Inside a pallet truck's fork, two side plates form the lever that presses the load rollers down; design one plate, 480 a year. From its pivot (a 25 mm pin in a bush of 28 outside), the roller bogie's 16 mm pin lies 186 back and 23 down and pushes up with 4.3 kN, a rod's 22 mm pin lies 10 back and 32 down and pulls forward with 25 kN, and an 8 mm stop pin lies 168 back and 6 up. The fork's deck is 16 above the pivot, open from 30 behind to 20 in front of it, the floor is 63 below, the sideways room is 18 mm, and a block welded to the inner face reaches 30 in front of the rod's pin and 19 below it.

The rollers bend the plate most just behind the rod's pin: 4.3 kN x 165 mm, about 700 N m. Between deck and floor there is room for 65 mm of depth there, and with 15 mm of thickness the stress is 700,000 / (15 x 65² / 6), about 66 MPa. S355 carries that easily, and round the bores the welded block helps. The 15 mm leaves 3 mm of sideways room.

The outline is drawn tight round the pins' bosses, which a laser cuts as cheaply as a rectangle. Behind the pivot its top is cut flat, 2 mm under the deck. The pivot's own boss has a 21 mm radius and rises into the deck's opening. The lower front end runs 3 mm past the welded block, as a ledge for the weld.

Four bores take the bush, the two working pins and the stop. They are finished in line with the twin plate after welding, since heat would spoil their alignment.

The model, in build123d:

```python
"""Lever arm, seen from the side: x runs forward, y up from the floor, and the pivot is at (-1092, 63)."""

import math
from build123d import *

def sin(degrees):
    return math.sin(math.radians(degrees))


def cos(degrees):
    return math.cos(math.radians(degrees))


LEVER_PIN, ROD_PIN, BOGIE_PIN = (-1092, 63), (-1102, 31), (-1278, 40)
LUG_T = 15
SMALL_PIN = 22
STUB_PIN = 16
BIG_BUSH = 28
BOSS_R = 19
BOSS_NOSE = 30
BOSS_LIP = 3
BOGIE_STOP, DOWEL = (18, 29), 8  # a pin over each bogie plate keeps the bogie from turning over
BOGIE_STOP_AT = (BOGIE_PIN[0] + BOGIE_STOP[0], BOGIE_PIN[1] + BOGIE_STOP[1])
FORK_TOP = 85
FORK_T = 6


def belted(*circles):
    """The outline drawn tight round circles ((x, y), r), listed counter-clockwise."""
    pairs, corners = list(zip(circles, circles[1:] + circles[:1])), []
    for (a, ra), (b, rb) in pairs:
        way = math.degrees(math.atan2(b[1] - a[1], b[0] - a[0]) - math.acos((ra - rb) / math.dist(a, b)))
        corners.append((way, (a[0] + ra * cos(way), a[1] + ra * sin(way)), (b[0] + rb * cos(way), b[1] + rb * sin(way))))
    with BuildSketch() as sketch:
        with BuildLine():
            for (way, start, end), (then, onward, _), (_, (at, r)) in zip(corners, corners[1:] + corners[:1], pairs):
                middle = way + (then - way) % 360 / 2
                Line(start, end)
                ThreePointArc(end, (at[0] + r * cos(middle), at[1] + r * sin(middle)), onward)
        make_face()
    return sketch.sketch


with BuildPart() as arm:
    with BuildSketch():
        add(belted((ROD_PIN, BOSS_R), ((ROD_PIN[0] + BOSS_NOSE + BOSS_LIP - BOSS_R, ROD_PIN[1]), BOSS_R), (LEVER_PIN, 21), (BOGIE_STOP_AT, 9), (BOGIE_PIN, 19)))
        with Locations((LEVER_PIN[0] - 22, FORK_TOP - FORK_T - 2)):
            Rectangle(200, 20, align=(Align.MAX, Align.MIN), mode=Mode.SUBTRACT)  # stays under the fork's deck
        for at, d in ((LEVER_PIN, BIG_BUSH), (ROD_PIN, SMALL_PIN), (BOGIE_PIN, STUB_PIN), (BOGIE_STOP_AT, DOWEL)):
            with Locations(at):
                Circle(d / 2, mode=Mode.SUBTRACT)
    extrude(amount=LUG_T)

result = arm.part
```
